This piece carries a prosthetic thumb and lets it swing by hand between two positions 68 degrees apart, each held against at least 0.8 N m. From the swing axis at the hub's underside, the hub runs on a 4 mm pivot between arms 11 mm apart. A 6 mm spring ball presses with about 60 N, 8.9 mm up, its centre 13.35 mm out at rest, 117 and 185 degrees round from the thumb. The thumb's body, 19.2 mm wide, tilts on 4 mm trunnions 22.5 mm out and 24.4 mm up, and its two links push on 2.5 mm pins 34.9 mm out and 24 mm up, with about 185 N each. A 2.5 mm stop pin stands 5.3 mm out on the thumb's side, and a 3 x 2 mm magnet sits in the hub's rim 2.5 mm up, at 220 degrees. A load on the tip adds 6 N m of tilt. Skin moisture can reach it, and 200 are needed a year.

The ball works on a point of contact while the arms carry bending, so I mill the yoke from 42CrMo4, bought quenched and tempered. Only the ball's track is induction hardened, and the whole is nickel-plated against moisture.

The hub is 14 mm across and 10.8 mm high. On its upper 4 mm stands a track of 12 mm radius with two vees of 84 degrees. A flank at 42 degrees turns 60 N into 60/tan 42 = 67 N across, and on 13.35 mm that is 0.89 N m. The crests are rounded so that the ball rolls over them.

From the hub two cheeks rise, 19.4 mm apart and 2.8 mm thick, with the trunnion holes reamed in line through both. The cheeks measure 25 mm over their outsides, so the reamer goes 25.5 mm in: stopped at 24.5 mm, it would leave the last 0.5 mm at the drill's 3.8 mm, and the 4 mm trunnion, which has to enter from that side, couldn't pass. The link pins are pressed into the same cheeks.

The space between the cheeks is open from top to bottom, so the foot of the thumb's drive can swing through as the thumb bends.

The model, in FreeCAD:

```python
"""Thumb yoke. The origin lies on the swing axis, 11.1 mm below the hub's underside; Y points to the thumb, Z up, and angles run anticlockwise seen from above."""

import math
import FreeCAD as App
import Part
from FreeCAD import Vector

NX = Vector(-1, 0, 0)
PZ = Vector(0, 0, 1)


def polar(r, angle, centre=(0, 0)):
    return centre[0] + r * math.cos(math.radians(angle)), centre[1] + r * math.sin(math.radians(angle))


def turned(point, angle, centre=(0, 0)):
    return polar(point[1], angle + 90, polar(point[0], angle, centre))


CROSS_TIGHT = 2.48
PIVOT_TIGHT = 3.97
PIVOT_FREE = 4.03
FAR = 150
LUG_R = 3
SWING_RANGE = 68
SWING_DRAWN = -101
MOUNT_TURN = 16
FLEX_AT = (22.5, 35.5)
THUMB_LEAN = 42
THUMB_ANCHOR = (9.5, 8)
CHEEK_IN = 9.7
CHEEK_OUT = 12.5
HUB_R = 7
HUB_Z = 11.1
HUB_TOP = 21.9
STOP_R = 5.3
SENSOR_Z = 13.6
BALL_D = 6
TRACK_R = 12
TRACK_Z = 17.9
TRACK_RUN_OUT = 24
BALL_Y = 13.35
VEE_ANGLE, VEE_ROOT_R, VEE_CREST_R = 84, 2.1, 0.8  # 60 N on the ball holds 0.9 N m without friction
DETENT_ANGLE = 90 + MOUNT_TURN - SWING_DRAWN
MAGNET_ANGLE = DETENT_ANGLE + SWING_RANGE + 35  # faces the sensor when the thumb is opposed

LUG_AT = turned(THUMB_ANCHOR, -THUMB_LEAN, FLEX_AT)

# at, along, diameter, depth
YOKE_BORES = [
    (Vector(CHEEK_OUT, *FLEX_AT), NX, PIVOT_TIGHT, 25.5),
    (Vector(0, 0, HUB_Z), PZ, PIVOT_FREE, 11.3),
    (Vector(0, STOP_R, HUB_Z), PZ, CROSS_TIGHT, 11.3),
    *((Vector(s * CHEEK_OUT, *LUG_AT), Vector(-s, 0, 0), CROSS_TIGHT, 3.5) for s in (1, -1)),
    (Vector(*polar(HUB_R, MAGNET_ANGLE), SENSOR_Z), Vector(*polar(-1, MAGNET_ANGLE), 0), 3.1, 2.2),
]


def wrap(*circles):
    """The outline of a band laid anticlockwise round circles (u, v, r); a negative r is a hollow, 0 a corner."""
    lines, edges = [], []
    for (u, v, r), (p, q, s) in zip(circles, circles[1:] + circles[:1]):
        heading = math.degrees(math.atan2(q - v, p - u) + math.asin((r - s) / math.hypot(p - u, q - v)))
        lines.append((polar(r, heading - 90, (u, v)), polar(s, heading - 90, (p, q)), heading, (p, q), s))
    for (a, b, heading, centre, r), (c, _, next_heading, _, _) in zip(lines, lines[1:] + lines[:1]):
        edges.append(Part.LineSegment(Vector(*a), Vector(*b)).toShape())
        if math.dist(b, c) > 1e-6:
            turn = (next_heading - heading) % 360 - (360 if r < 0 else 0)
            middle = polar(r, heading + turn / 2 - 90, centre)
            edges.append(Part.Arc(Vector(*b), Vector(*middle), Vector(*c)).toShape())
    return Part.Face(Part.Wire(edges))


def outline(*corners):
    """An anticlockwise polygon of corners (u, v), or (u, v, r) where they are rounded."""
    circles = []
    for a, b, c in zip(corners[-1:] + corners[:-1], corners, corners[1:] + corners[:1]):
        here, r = Vector(*b[:2]), b[2] if len(b) > 2 else 0
        back, on = Vector(*a[:2]) - here, Vector(*c[:2]) - here
        back.normalize()
        on.normalize()
        side = on.cross(back).z
        centre = here + (back + on) * (r / abs(side)) if r else here
        circles.append((centre.x, centre.y, math.copysign(r, side)))
    return wrap(*circles)


vees, apex = (DETENT_ANGLE, DETENT_ANGLE + SWING_RANGE), (BALL_Y - BALL_D / 2 / math.sin(math.radians(VEE_ANGLE / 2)), 0)

profile = wrap((-HUB_R - 1, HUB_Z, 0), (7, HUB_Z + 5, 5), (*LUG_AT, LUG_R), (*FLEX_AT, 5),
               (7.5, HUB_TOP + 4.5, -4.5), (-HUB_R - 1, HUB_TOP, 0))
profile.Placement = App.Placement(Vector(-CHEEK_OUT, 0, 0), App.Rotation(Vector(1, 1, 1), 120))  # XY to YZ
yoke = profile.extrude(Vector(2 * CHEEK_OUT, 0, 0))
plan = wrap((0, 0, HUB_R), (CHEEK_OUT + 1, 10, 0), (CHEEK_OUT + 1, FAR, 0), (-CHEEK_OUT - 1, FAR, 0), (-CHEEK_OUT - 1, 10, 0))
yoke = yoke.common(plan.extrude(Vector(0, 0, FAR)))

# the plunger's hardened track, with a vee for each position
up = Vector(0, 0, HUB_TOP - TRACK_Z)
sector = wrap((0, 0, HUB_R - 0.3), (-FAR, 0, 0), (-FAR, -FAR, 0), (*polar(TRACK_R, vees[1] + TRACK_RUN_OUT), 0))
track = Part.makeCylinder(TRACK_R, up.z).common(sector.extrude(up))
web = outline((-TRACK_R, 0), (-HUB_R + 1, 0), (-HUB_R + 1, 9), (-CHEEK_OUT, 9), (-CHEEK_OUT, 6))
track = track.fuse(web.extrude(up)).removeSplitter()
for angle in vees:
    vee = outline(*((*turned(p, angle), r) for p, r in [(apex, VEE_ROOT_R), (polar(8, -VEE_ANGLE / 2, apex), 0), (polar(8, VEE_ANGLE / 2, apex), 0)]))
    track = track.cut(vee.extrude(up))
crests = []
for e in track.Edges:
    c = e.CenterOfMass
    if abs(math.hypot(c.x, c.y) - TRACK_R) < 1e-4 and any(math.dist((c.x, c.y), polar(TRACK_R, a)) < BALL_D / 2 for a in vees):
        crests.append(e)
track = track.makeFillet(VEE_CREST_R, crests)
track.translate(Vector(0, 0, TRACK_Z))
yoke = yoke.fuse(track).removeSplitter()

yoke = yoke.cut(Part.makeBox(2 * CHEEK_IN, 2 * FAR, FAR - HUB_TOP, Vector(-CHEEK_IN, -FAR, HUB_TOP)))
# room for the foot of the thumb's drive
room = outline((-CHEEK_IN, 10, 4.2), (CHEEK_IN, 10, 4.2), (CHEEK_IN, FAR), (-CHEEK_IN, FAR))
yoke = yoke.cut(room.extrude(Vector(0, 0, FAR)))
for at, along, d, depth in YOKE_BORES:
    yoke = yoke.cut(Part.makeCylinder(d / 2, depth, at, along))

result = yoke.removeSplitter()
Part.show(result)
```
